This part joins a small stepper motor's stator to its main bearings. Sizes run forward from the stator's front face.
- Stator: 42 mm square, 17.5 long, corners ground to Ø49.99. The rear casting holds the last 8 mm of them. The air gap is 0.1 mm, so the bearing seat must be true to the corners within 0.02.
- Winding: Ø37.7, reaching 5 mm forward.
- Bearings: two outer rings Ø37, from 17.95 to 32.05. The next housing starts at 30 and must clamp the front ring. Behind them turns a Ø28 shaft.
- Four M3 x 40 screws on a 32 mm square come from the front, into threads 22 to 30 mm behind the stator's front face.
- Four M2.5 screws at ±18 / ±10.5 hold the housing; their tips reach back to 22.7.
- Load: 300 N rearward on the bearings, at about 90 °C.
- 2,000 a year.

Coil room, screw wells and corner fingers would be slow to cut from solid, so the bracket is die-cast in A380 and parted at the stator's face. The outside has 0.5° of draft, the screw holes 1°, the coil room 2° and the fingers' inner sides 3°.

Four fingers, 8.5 mm long, reach back over the stator's corners. With the rear casting's 8 mm they leave 1 mm between the tips. Their Ø50 register and the Ø37 bearing seat are then bored true to each other, since casting alone can't hold 0.02 mm.

The seat ends in a shoulder of Ø35, which clears the shaft. Inside the ring's 0.3 mm chamfer it has 78 mm². The housing's four screws, at about 1 kN each, press on it with 51 MPa; the 300 N adds 4. The front face stops at 29.6, so a 0.4 mm seam stays open and the housing presses on the ring, not on the bracket.

The M3 heads sit in wells at 11.5, which puts 6.5 mm of thread into the rear casting. The M2.5 threads get 6.9 mm.

CAD program (CadQuery, mm):

```python
"""Motor bracket."""

import math
import cadquery as cq

M2_5, M3, M4 = 2.5, 3, 4
tap_drill = {M2_5: 2.05, M3: 2.5, M4: 3.3}
frame, corner = 42, 2.5
cap_length = 12.5
bracket_length = 30
sheet, stator_sheets = 0.5, 35
stack = sheet * stator_sheets  # stacked to this height within half a sheet: the count follows the strip's gauge
stator_x = cap_length
bracket_x = stator_x + stack
seam = 0.4  # stays open with the narrowest bearings too, so that the housing clamps their outer rings
lead_in = 0.3
draft, core_draft, finger_draft = 0.5, 2, 3
register_d, register_lead_in = 50, 0.5  # the fingers of both castings centre on the stator's corners
finger_edge = 15
bracket_finger = 8.5
finger_step, finger_root, finger_root_length = 0.2, 0.7, 1.5  # the fingers stand back at the die's parting line, and flare at their roots
tie_square = 32
tie_hole_d = 3.4
coil_room_d, room_fillet, pin_draft = 38.5, 0.8, 1
main_d = 37
main_width = 7
main_x = 48
shim = 0.1
shim_x = main_x + main_width - shim / 2
outer_ring_x = shim_x - main_width, shim_x + shim
abutment_d = 35  # largest shoulder for a 6805
bracket_room = 7
tie_seat_x, tie_head_d = 41.5, 5.9
long_screw_y = 18
long_screw_z = 10.5
long_thread, long_drill = 8.5, 10


def slope(degrees):
    return math.tan(math.radians(degrees))


def grid(across, up):
    return [(a * across / 2, b * up / 2) for a, b in ((1, 1), (-1, 1), (-1, -1), (1, -1))]


tie_spots = grid(tie_square, tie_square)
long_spots = grid(2 * long_screw_y, 2 * long_screw_z)


def at_spots(body, spots):
    return cq.Workplane("XY").pushPoints(spots).eachpoint(lambda loc: body.val().moved(loc))


def frame_outline():
    return cq.Sketch().rect(frame, frame).vertices().chamfer(corner)


def turned(profile):
    """A body of revolution about z, from (diameter, z) corners."""
    return (
        cq.Workplane("XZ")
        .polyline([(d / 2, z) for d, z in profile])
        .close()
        .revolve(360, (0, 0), (0, 1))
    )


def cored(d, start, end, angle=core_draft):
    """What a core pin leaves: d across at start, narrowing toward end."""
    return turned([(0, start), (d, start), (d - 2 * abs(end - start) * slope(angle), end), (0, end)])


def drilled(d, top, thread, depth):
    """A blind tapped hole that runs down from top."""
    core_d = tap_drill[d]
    return turned([(0, top), (d, top), (d, top - thread), (core_d, top - thread), (core_d, top - depth), (0, top - depth - core_d / 2 * slope(20))])


def fingers(z, length):
    """The four corner fingers of a casting, before they are bored; a negative length points down."""
    def section(height, flare=0):
        inner, outer = finger_edge - flare + abs(height) * slope(finger_draft), frame / 2 - finger_step - abs(height) * slope(draft)
        cut = outer - corner + abs(height) * slope(draft) * (2 - math.sqrt(2))
        points = [(inner, inner), (outer, inner), (outer, cut), (cut, outer), (inner, outer)]
        return cq.Wire.makePolygon([cq.Vector(x, y, z + height) for x, y in points], close=True)

    finger = cq.Solid.makeLoft(
        [section(0, finger_root), section(math.copysign(finger_root_length, length)), section(length)], True
    )
    four = [finger.rotate(cq.Vector(0, 0, 0), cq.Vector(0, 0, 1), 90 * i) for i in range(4)]
    return cq.Workplane(obj=cq.Compound.makeCompound(four))


def register(z, length):
    """The bore in the fingers, with its lead-in at their tips."""
    tip, c = z + length, register_lead_in
    return turned([(0, z), (register_d, z), (register_d, tip - math.copysign(c, length)), (register_d + 2 * c, tip), (0, tip)])


def bracket_outside():
    return cq.Workplane("XY").placeSketch(frame_outline()).extrude(bracket_length - seam, taper=draft)


def bracket_rear_rooms(bottom):
    """What the rear die half forms in the bracket, from bottom up: the coil room and the tie holes."""
    seat = tie_seat_x - bracket_x
    coil_room = cored(coil_room_d - 2 * bottom * slope(core_draft), bottom, bracket_room).edges(">Z").fillet(room_fillet)
    tie_hole = cored(tie_hole_d + 2 * (seat - bottom) * slope(pin_draft), bottom, seat, pin_draft)
    return coil_room.union(at_spots(tie_hole, tie_spots))


def bracket_front_rooms():
    """What the front die half forms in the bracket: the bore behind the bearings and the wells of the tie screws."""
    top, seat = bracket_length - seam, tie_seat_x - bracket_x
    bore = cored(abutment_d + 2 * (top + bracket_x - main_x) * slope(pin_draft), top, bracket_room, pin_draft)
    well = cored(tie_head_d + 2 * (top - seat) * slope(pin_draft), top, seat, pin_draft)
    return bore.union(at_spots(well, tie_spots))


top, shoulder = bracket_length - seam, outer_ring_x[0] - bracket_x
bracket = (
    bracket_outside()
    .union(fingers(0, -bracket_finger).cut(register(0, -bracket_finger)))
    .cut(bracket_rear_rooms(0))
    .cut(bracket_front_rooms())
    .cut(turned([(0, shoulder), (main_d, shoulder), (main_d, top - lead_in), (main_d + 2 * lead_in, top), (0, top)]))
    .cut(at_spots(drilled(M2_5, top, long_thread, long_drill), long_spots))
)

result = bracket
```
